Two 6900 bearings (10 × 22 × 6 mm) carry a drone motor's shaft inside a fixed tube with a 19 mm bore. The bearings' facing sides are 14 mm apart. An M4 screw in the shaft's end clamps both inner rings, with up to 2 kN, and that force must pass from ring to ring without touching the balls.

Design what goes between them. The inner rings are about 13.8 mm across at the face. A wave washer, 17.5 mm inside, sits against the upper bearing's outer ring and takes the last 1.2 mm of the gap there.

The part is dropped in before the shaft, which then enters blind from above; its tip has a 0.5 mm chamfer. In use everything on the shaft turns at up to 3,600 rpm. Quantity: 800 a year.

A plain sleeve would carry the clamp force, but it could slip sideways in the 19 mm tube before the shaft arrives, and the shaft would land on its edge. So the sleeve gets a flange at mid-length, 18.6 mm across and 2 mm thick. It can then sit at most 0.2 mm off centre, which the shaft's 0.5 mm chamfer picks up. At mid-length the flange also stays clear of the wave washer.

The sleeve is 13 mm outside, so it bears only on the inner rings. The bore is 10.1 mm, loose enough to slide over the shaft. That leaves 53 mm² of steel, and 2 kN gives 38 MPa.

It is turned from 303 stainless, which cuts cleanly and doesn't rust in an open motor. The ends are then ground to the 14 mm length, because faces out of square would tilt the bearing rings.

The part in build123d (millimetres):

```python
"""Bearing spacer."""

from build123d import *

BOND = 0.1
TOWER_TOP = 35
TOWER_BORE = 19
BEARING_BORE = 10
BEARING_W = 6
LOWER_BEARING = 9
BEARING_SPAN, BEARING_SPACER_D = TOWER_TOP - LOWER_BEARING - 2 * BEARING_W, 13  # the spacer keeps the end screw's pull off the balls
SPACER_FLANGE = (TOWER_BORE - 0.4, 2)  # centres the spacer for the shaft
UP = (Align.CENTER, Align.CENTER, Align.MIN)

with BuildPart() as spacer:
    Cylinder(BEARING_SPACER_D / 2, BEARING_SPAN, align=UP)
    with Locations((0, 0, BEARING_SPAN / 2)):
        Cylinder(SPACER_FLANGE[0] / 2, SPACER_FLANGE[1])
    Cylinder((BEARING_BORE + BOND) / 2, BEARING_SPAN, align=UP, mode=Mode.SUBTRACT)

result = spacer.part
```
